A floating cable twists while its pool cleaner works. The owner should be able to hold the cable at one place and let it turn in the hand until the twist has run out. Design the piece that is held.

Datum: the middle of the piece, along the cable.

- A 16 mm tube on the cable runs right through.
- At each end a fixed ABS cone guides the piece. Its spigot is 35.2 to 35.6 across and reaches in about 3 mm; its 38 mm flange stands at ±56.3.
- It must turn freely, wet and without grease.
- Pull along the cable: up to 150 N.
- It must float.
- Wet hands, sun, chlorine.
- 15,000 a year.

HDPE slides well on the ABS cones without grease, and at a density of about 0.95 it floats even when solid. Plain HDPE turns brittle in the sun, so the grade must be UV-stabilised.

The grip is 112 mm long, which leaves 0.3 mm to the flange at each end. It turns on the cones' spigots with 0.1 to 0.2 mm of radial play and stays clear of the tube. A 150 N pull bears on the ring between 36 and 38 mm: 150 ÷ 116 mm² = 1.3 MPa.

For wet hands, 19 ribs run round it at a pitch of 4.2 mm, each 0.7 mm high. The body swells to about 40 mm in the middle and flares to 43 mm at the ends, so that the hand doesn't slip off.

It is injection-moulded in a split mould. The ribs run round the axis, so both halves draw off them. The bore widens from the middle outward, so a core leaves from each end. The wall is over 5 mm in the middle, which makes cooling slow.

The model, in CadQuery:

```python
"""Detangler grip."""

import cadquery as cq

GRIP_L = 112
GRIP_R = 21


def waist(z):
    return GRIP_R - 0.8 - 2.2 * (z / 42) ** 2


def end(s):
    half = GRIP_L / 2
    return [
        (17.2, s * 44),
        (GRIP_R + 0.5, s * (half - 3.5)),
        (GRIP_R + 0.5, s * half),
        (18, s * half),
        (17.7, s * (half - 3)),
        (14.8, s * 46),
    ]


def make_detangler_grip():
    ribs = 19
    skin = []
    for k in range(ribs):
        z = 4.2 * (k - (ribs - 1) / 2)
        r = waist(z)
        skin += [(r - 0.7, z - 1.7), (r, z - 1), (r, z + 1), (r - 0.7, z + 1.7)]

    # half section (r, z), with the rims and the necks behind them rounded
    profile = (
        cq.Sketch()
        .polygon([(14.3, 0), *end(-1)[::-1], *skin, *end(1), (14.3, 0)])
        .vertices(">X")
        .fillet(1.5)
        .reset()
        .vertices(cq.selectors.BoxSelector((17, -45, -1), (17.4, 45, 1)))
        .fillet(10)
        .reset()
    )
    return cq.Workplane("XZ").placeSketch(profile).revolve(360, (0, 0, 0), (0, 1, 0))


result = make_detangler_grip()
```
